A gas spring holds up a heavy lid, and its lower end needs a firm foot on a 5 mm steel floor plate. Two per machine, 2,400 a year.

Datum is the floor plate's upper face. The spring's eye is 5 mm thick and turns on a clevis pin of 8 mm diameter, 61 mm above the plate. The eye gives way to a rod of 6 mm diameter 14 mm above the pin's centre. The pin has 10.5 mm between its head and its clip, to hold both the eye and your part side by side. The spring pushes down with up to 300 N and leans forward by up to 8 degrees while the lid moves.

The plate is structural steel and gets painted after everything is welded to it. There are 10 mm of plate to spare behind and outside a footprint of 5 x 24 mm; a bolt head stands 5 mm in front of it. The pin is put in by hand from the side, late in assembly.

One flat tongue of 5 mm S355, welded upright beside the spring's eye, is enough. With the 5 mm eye it fills the pin's 10.5 mm and leaves half a millimetre of play.

The tongue is 24 mm wide and stands in the plane in which the spring leans, so the sideways push of about 42 N meets its stiff direction: 42 x 61 / 480 = 5 MPa. The eye sits about 5 mm beside the tongue's middle, which bends it the weak way: 300 x 5.2 / 100 = 16 MPa. Both are small for this steel.

The pin's hole is reamed to 8.1 mm, because the spring turns there each time the lid moves. A tapered silicone plug keeps it bare while the plate is painted: 0.06 mm of paint on its wall would take 0.12 mm off the diameter, and the pin, with only 0.1 mm to spare, would no longer go in by hand. The painter gets the plate with both tongues welded on, so the plate's designer is asked to call for the two plugs on the drawing of the welded plate. Grease on the pin keeps the bare wall from rusting. The top ends 12 mm above the hole's centre, below the spring's thicker rod, with 10 mm corners.

The foot is straight and square, ready for a fillet weld. Laser cutting from plate gives the whole outline.

The model, in build123d:

```python
"""Strut post. The origin is the centre of the pin's hole, 61 mm above the floor plate's upper face; z is up."""

from build123d import *

CUT = Mode.SUBTRACT
PLATE_T = 5
GUARD_Z = 144
HINGE_PIN = 8
STRUT_FOOT = (550, 205)


def outline(*corners):
    """A closed outline; a corner's third number is its radius."""
    with BuildSketch() as shape:
        area = sum(a[0] * b[1] - a[1] * b[0] for a, b in zip(corners, corners[1:] + corners[:1]))
        Polygon(*[c[:2] for c in (corners if area > 0 else corners[::-1])], align=None)
        for x, y, radius in (c for c in corners if len(c) == 3):
            fillet(shape.vertices().sort_by_distance((x, y, 0))[0], radius)
    return shape.sketch


low = GUARD_Z - STRUT_FOOT[1]
with BuildPart() as post:
    with BuildSketch(Plane.YZ):
        add(outline((-12, low), (12, low), (12, 12, 10), (-12, 12, 10)))
        Circle((HINGE_PIN + 0.1) / 2, mode=CUT)  # reamed, and plugged while the plate is painted
    extrude(amount=PLATE_T / 2, both=True)

result = post.part
```
